This piece stands still round a chuck nose turning at 3,500 rpm and hands it air at up to 0.7 MPa. Stations run forward from the flange face.

- Rear bearing: 110 mm outside, 13 wide, from 1.5. It floats, with a wave spring 1.5 high in front of it.
- Front bearing: 100 mm outside, 10 wide, from 46. It locates the collar.
- Nose between them: 84.8, 84.4 and 84 mm, stepping down at 27 and 36.5, where its clamp and release holes open. Leave 0.017 mm a side.
- Turning cap: 105.8 mm inside, its rear edge at 51.5.
- A press-in cover ring, 114.5 mm outside, sits from 49 to 51.
- Two G1/8 fittings, 15.2 mm high. Mounting bolt heads pass at 151 mm diameter.
- The machine holds it by an M8 stud at 32, 63° clockwise from the top, seen from the front.

Leaked air and coolant must drain downward, away from the bearings. 400 a year.

The gap decides how this is made. Both bearing seats and the three air bores have to share one axis, so I turn the collar from 42CrMo4 tube and grind them in one holding, to suit the measured nose. The bores are 84.834, 84.434 and 84.034 mm.

A ring groove 1.6 mm wide sits over each set of nose holes, fed from its port by a 4 mm hole. At each end of the gap a relief groove catches the leak, and six 4 mm vents let it out on the side away from the ports. With the stud at its angle, one vent of each groove points within 2° of straight down. A 0.9 mm land guards each bearing side.

The body is 118 mm across. With port faces at 58 mm radius, the fittings end at 73.2 mm, inside the path of the bolt heads at 75.5. In front the outside drops to 105 mm, which fits inside the turning cap with 0.4 mm a side and still supports the front bearing over its whole width. The outside is blackened against coolant.

CAD program (build123d, mm):

```python
"""Collar.

Stations named X_ run forward from the chuck's mounting face, 53 mm behind the flange face. The solid's z = 0 is
the collar's rear end, 0.5 mm in front of the flange face. Angle 0 is the clamp port, which stands 27 degrees
anticlockwise from the top, seen from the front.
"""

import math
from build123d import *

BREAK = 0.3  # small edges, and the mouth of the stud's hole
EDGE = 0.5  # edges and lead-ins of fits
RIM_EDGE = 0.8  # outer rims
DRILL_POINT = 118
X_FLANGE = 53
REAR_BEARING = (85, 110, 13, 1, 93, 102, 7.1)
FRONT_BEARING = (80, 100, 10, 0.6, 86, 94.5, 5.6)
REAR_SEAT_D, BEARING_SEAT_D = REAR_BEARING[1] + 0.005, FRONT_BEARING[1] - 0.01  # ground to suit the ring; M5
X_REAR_BEARING, X_FRONT_BEARING = 54.5, 99
X_WAVE, X_BEARING_END = X_REAR_BEARING + REAR_BEARING[2], X_FRONT_BEARING + FRONT_BEARING[2]
WAVE_H = 1.5
AIR_GAP = 0.017
LAND_DS = (84.8, 84.4, 84)
AIR_BORE_DS = [d + 2 * AIR_GAP for d in LAND_DS]
X_AIR_BORE, X_AIR_BORE_END = X_WAVE + WAVE_H, X_FRONT_BEARING - 0.4
X_CLAMP_AIR, X_RELEASE_AIR = 80, 89.5
AIR_GROOVE_D, AIR_GROOVE_W = 94, 1.6
AIR_GROOVES = [(AIR_GROOVE_D, x - AIR_GROOVE_W / 2, AIR_GROOVE_W) for x in (X_CLAMP_AIR, X_RELEASE_AIR)]
RELIEF_D, RELIEF_W, GUARD_W = 96, 1.5, 0.9
RELIEF_GROOVES = [(RELIEF_D, x, RELIEF_W) for x in (X_AIR_BORE + GUARD_W, X_AIR_BORE_END - GUARD_W - RELIEF_W)]
VENT_D, VENT_FLOOR_R, VENT_ANGLES = 4, 45, (155, 200, 245)
X_VENTS = (X_AIR_BORE + GUARD_W + VENT_D / 2, X_AIR_BORE_END - GUARD_W - VENT_D / 2)
COLLAR_D = 118
COLLAR_WAIST_D = 117.6
X_COLLAR, X_COLLAR_LAND, X_COLLAR_END = 55.5, 65.5, 104
LIP_D = 114.5
COLLAR_SKIRT_D, X_COLLAR_SKIRT = 115, X_FLANGE + 0.5  # narrows the gap to the turning flange to 0.5
COLLAR_NOSE_D = 105  # seats the front bearing over its whole width, inside the cap's skirt
LIP_PRESS = 0.08
LIP_SEAT_D, X_LIP = LIP_D - LIP_PRESS, 102
PORT_FEED_D, PORT_FEED_R, X_PORT_FEED = 4, 44.5, 81.3  # from the floor of a port into its groove
PORTS = [(0, 83.5, X_PORT_FEED), (23, 91, X_RELEASE_AIR)]  # angle, station, station of its feed
STAY_ANGLE, X_STAY = 270, 85  # M8 hole for a stud that lies in a fork on the host, and keeps the collar from turning
PORT_FACE_D, PORT_FACE_R = 13.5, 58
PORT_THREAD_D = 9.728
PORT_CORE_D = 8.8
PORT_TAP_DEPTH, PORT_DEPTH = 5.6, 7
PITCH = {4: 0.7, 5: 0.8, 6: 1.0, 8: 1.25}
STAY_TAP = (8, 8, 10)


def core_diameter(d, pitch):
    """Bore of a nut before its thread is cut."""
    return d - pitch


def point_length(d):
    """Length of a twist drill's point."""
    return d / 2 / math.tan(math.radians(DRILL_POINT / 2))


def half_section(origin, *corners):
    """Points (radius, z) from corners (diameter, station, chamfer), which run forward along the outside and back through the bore."""
    places = [Vector(corner[0] / 2, corner[1] - origin) for corner in corners]
    points = []
    for before, here, after, corner in zip(places[-1:] + places, places, places[1:] + places[:1], corners):
        cut = [here + (other - here).normalized() * corner[2] for other in (before, after)] if len(corner) > 2 else [here]
        points += [(point.X, point.Y) for point in cut]
    return points


COLLAR_SECTION = half_section(
    X_COLLAR_SKIRT,
    (COLLAR_SKIRT_D, X_COLLAR_SKIRT, BREAK), (COLLAR_SKIRT_D, X_COLLAR), (COLLAR_D, X_COLLAR, RIM_EDGE), (COLLAR_D, X_COLLAR_LAND),
    (COLLAR_WAIST_D, X_COLLAR_LAND + 0.2), (COLLAR_WAIST_D, X_COLLAR_END, RIM_EDGE), (COLLAR_NOSE_D, X_COLLAR_END), (COLLAR_NOSE_D, X_BEARING_END, BREAK),
    (BEARING_SEAT_D, X_BEARING_END, EDGE), (BEARING_SEAT_D, X_FRONT_BEARING), (FRONT_BEARING[5], X_FRONT_BEARING), (FRONT_BEARING[5], X_AIR_BORE_END),
    (AIR_BORE_DS[2], X_AIR_BORE_END), (AIR_BORE_DS[2], X_RELEASE_AIR + EDGE), (AIR_BORE_DS[1], X_RELEASE_AIR - EDGE),
    (AIR_BORE_DS[1], X_CLAMP_AIR + EDGE), (AIR_BORE_DS[0], X_CLAMP_AIR - EDGE), (AIR_BORE_DS[0], X_AIR_BORE, BREAK),
    (REAR_SEAT_D, X_AIR_BORE), (REAR_SEAT_D, X_COLLAR_SKIRT, EDGE))
UPRIGHT = (Align.CENTER, Align.CENTER, Align.MIN)
HANGING = (Align.CENTER, Align.CENTER, Align.MAX)


def outline(points):
    """A half section, to be revolved about Z."""
    with BuildSketch(Plane.XZ) as sketch:
        Polygon(*points, align=None)
    return sketch.sketch


def groove(origin, floor_d, station, width, surface_d):
    """The section of a ring groove, from its floor out through the surface that it is cut in."""
    mouth_d = surface_d + math.copysign(2, surface_d - floor_d)
    inner, outer = sorted((floor_d, mouth_d))
    return outline(half_section(origin, (outer, station), (outer, station + width), (inner, station + width), (inner, station)))


def bore_tool(*steps, edge=0.0, flat=False):
    """The room of a stepped hole that goes down from z = 0. Steps are (diameter, depth); each ends in a drill's point unless flat."""
    with BuildPart() as hole:
        for d, depth in steps:
            Cylinder(d / 2, depth, align=HANGING)
            if not flat:
                with Locations((0, 0, -depth)):
                    Cone(0, d / 2, point_length(d), align=HANGING)
        if edge:
            Cone(steps[0][0] / 2, steps[0][0] / 2 + edge, edge, align=HANGING)
    return hole.part


def tapped_hole(thread, tapped, drilled):
    """A blind tapped hole, the thread at its major diameter."""
    return bore_tool((thread, tapped), edge=BREAK, flat=True) + bore_tool((core_diameter(thread, PITCH[thread]), drilled))


def on_rim(radius, count, angle, z):
    """Places round a cylinder at z, with their Z pointing outward."""
    return [Rot(0, 0, angle + 360 * k / count) * Pos(radius, 0, z) * Rot(0, 90, 0) for k in range(count)]


origin, rim = X_COLLAR_SKIRT, COLLAR_WAIST_D / 2
lip_seat = half_section(
    origin, (LIP_SEAT_D, X_LIP), (LIP_SEAT_D, X_COLLAR_END - BREAK), (LIP_SEAT_D + 2 * BREAK, X_COLLAR_END),
    (COLLAR_NOSE_D, X_COLLAR_END), (COLLAR_NOSE_D, X_LIP))
with BuildPart() as collar:
    revolve(outline(COLLAR_SECTION), Axis.Z)
    revolve(outline(lip_seat), Axis.Z, mode=Mode.SUBTRACT)
    for channel in AIR_GROOVES + RELIEF_GROOVES:
        revolve(groove(origin, *channel, AIR_BORE_DS[2]), Axis.Z, mode=Mode.SUBTRACT)
    for angle, station, feed in PORTS:
        with Locations(on_rim(PORT_FACE_R, 1, angle, station - origin)):
            Cylinder(PORT_FACE_D / 2, 2, align=UPRIGHT, mode=Mode.SUBTRACT)
            add(bore_tool((PORT_THREAD_D, PORT_TAP_DEPTH), (PORT_CORE_D, PORT_DEPTH), flat=True), mode=Mode.SUBTRACT)
        with Locations(on_rim(PORT_FACE_R, 1, angle, feed - origin)):
            add(bore_tool((PORT_FEED_D, PORT_FACE_R - PORT_FEED_R), flat=True), mode=Mode.SUBTRACT)
    with Locations([on_rim(rim, 1, angle, station - origin)[0] for angle in VENT_ANGLES for station in X_VENTS]):
        add(bore_tool((VENT_D, rim - VENT_FLOOR_R)), mode=Mode.SUBTRACT)
    with Locations(on_rim(rim, 1, STAY_ANGLE, X_STAY - origin)):
        add(tapped_hole(*STAY_TAP), mode=Mode.SUBTRACT)

result = collar.part
```
